All the sensors on a field robot's head hang from one crosspiece between the legs of a tube hoop. Design that crosspiece; positions are from its middle.

The legs leave 192 mm between them. A bracket under each end holds it with an M4 screw at ±84. Two camera yokes with feet 3 mm thick are screwed on, one above and one below, each with M4 at ±18. On top, two sensor arms, also 3 mm thick, turn on M3 screws at ±66 and are locked by M3 screws at ±52. The arms are aimed and locked again in the field, so those threads see regular use.

The sensors are light. The real load is a hand: 50 N anywhere. It works in rain and dust. One a year.

Every neighbour is screwed to a flat face, above or below, so a plain square bar does the job. A tube would need inserts at each of the eight holes. The bar is 6061-T6, sawn to 186 mm, which leaves 3 mm to each leg, then drilled and tapped.

Thread length sets the 12 mm section. The two yokes share the same pair of M4 holes. An 8 mm screw from each side passes 3 mm of yoke and takes 5 mm of thread, and the two tips stay 2 mm apart. The M3 threads also run right through, so dirt falls out and a tap can clean them.

Strength then comes free. A 50 N push at the middle of the 168 mm span gives 50 × 168/4 = 2,100 N mm, which is 7 MPa in the full section and about 9 at the M4 holes. The bar also stays stiff enough to keep the cameras' aim.

The model, in CadQuery:

```python
"""Carrier bar."""

import cadquery as cq

SIDES = (-1, 1)
M3 = 3
M4 = 4
BAR = 12
BAR_HALF = 93
BAR_SCREW_X = 84
YOKE_SCREW_X = 18
HOOD_PIVOT_X = 66
HOOD_LOCK = 14


def both(x, y):
    return [(s * x, y) for s in SIDES]


result = (
    cq.Workplane("XY")
    .box(2 * BAR_HALF, BAR, BAR)
    .faces(">Z")
    .workplane(origin=(0, 0, 0))
    .pushPoints(both(BAR_SCREW_X, 0) + both(YOKE_SCREW_X, 0))
    .hole(M4)
    .faces(">Z")
    .workplane(origin=(0, 0, 0))
    .pushPoints(both(HOOD_PIVOT_X, 0) + both(HOOD_PIVOT_X - HOOD_LOCK, 0))
    .hole(M3)
)
```
